The camera head's wires allow only 135° of swing each way. Design the rotating stop that protects them; 60 a year.

Datum: the swing axis, and the outer face of its 12 x 24 mm ball bearing, which is flush with the pocket floor. The head's journal tapers from 12 mm to 10.2 mm and ends in a shoulder 1.85 mm above that face. An M8 x 0.75 stud follows, with flats 7 mm apart. An 11 mm nut clamps the stop on the shoulder and needs its face 3.35 mm above the datum.

A fixed 4 mm pin stands 16 mm from the axis and rises 5 mm. At mid-swing the stop points directly away from it. The pocket's walls are 19 mm from the axis.

The stop also limits the head's end float: leave 0.05 mm to the bearing's inner ring, which is 15.8 mm across. The drive pushes with up to 1.3 N m. The pocket holds dry gas.

The stop angle comes first. The pin's half-width takes asin(2 / 16) = 7.2°, so the flag's flanks lie 142.2° either side of the pin's direction at mid-swing. That leaves a sector 75.6° wide.

Contact is at a radius of 15.9 mm, with a force of 1.3 / 0.0159 = 82 N. An outer radius of 16.3 mm just covers that contact and clears the pocket wall by 2.7 mm. The flag is 2.8 mm thick, with 2.2 mm fillets where it joins the hub.

The 15 mm hub stands 0.5 mm proud toward the bearing, so it can meet only the inner ring. A 12.4 mm recess, 1.8 mm deep, passes over the tapered journal. The 1.5 mm web left above it is clamped between shoulder and nut. Its hole follows the stud's flats with 0.06 mm of play. That still lets the stop turn acos(3.5 / 4) - acos(3.53 / 4) = 0.9° either way, so as drawn the head could reach 135.9°, past what the wires allow. Before it is made, each flank must move 2° toward the pin, to 140.2°; the head then stops at 133°, or at 133.9° with the play taken up. The 1.1° left is 0.3 mm at the pin, enough for milling tolerances.

I mill it from 316 stainless, which takes the repeated knocks.

The part in CadQuery (millimetres):

```python
"""Stop flag. Meets a pin in the pocket's floor at both ends of the swing; that spares the wires and zeroes the encoder. The pin lies toward +x; z = 0 is the hub's face."""

import math
import cadquery as cq

PLAY = 0.03
CONE_L = 1.8
SWING_CLUTCH = (8, 0.75, 7)
SWING_RANGE = 135
TRUNNION_BEARING = (12, 24, 6)
SWING_HUB = (15, 0.5)
SWING_WEB = 1.5
SWING_PIN, SWING_STOP_Y, FLAG_R = (4, 10), -16, 16.3


def polar(r, degrees):
    return r * math.cos(math.radians(degrees)), r * math.sin(math.radians(degrees))


def flatted_hole(clutch, play, t):
    """Fits over the thread and the two flats of a stud, given by its thread, its pitch and the width across its flats."""
    d, _, across = clutch
    flats = cq.Workplane("XY").rect(across + play, 2 * d).extrude(t)
    return cq.Workplane("XY").circle((d + play) / 2).extrude(t).intersect(flats)


flank, hub, top = SWING_RANGE + math.degrees(math.asin(SWING_PIN[0] / 2 / -SWING_STOP_Y)), SWING_HUB[0] / 2, CONE_L + SWING_WEB
sector = (
    cq.Workplane("XY", origin=(0, 0, SWING_HUB[1]))
    .moveTo(0, 0)
    .lineTo(*polar(FLAG_R, flank))
    .threePointArc((-FLAG_R, 0), polar(FLAG_R, -flank))
    .close()
    .extrude(top - SWING_HUB[1])
)
flag = (
    cq.Workplane("XY", origin=(0, 0, SWING_HUB[1]))
    .circle(hub)
    .extrude(top - SWING_HUB[1])
    .union(sector)
    .edges("|Z")
    .filter(lambda edge: -hub < edge.Center().x < 0)
    .fillet(2.2)
    .union(cq.Workplane("XY").circle(hub).extrude(SWING_HUB[1]))
    .cut(cq.Workplane("XY").circle(TRUNNION_BEARING[0] / 2 + 0.2).extrude(CONE_L))
    .cut(flatted_hole(SWING_CLUTCH, 2 * PLAY, top))
)

result = flag
```
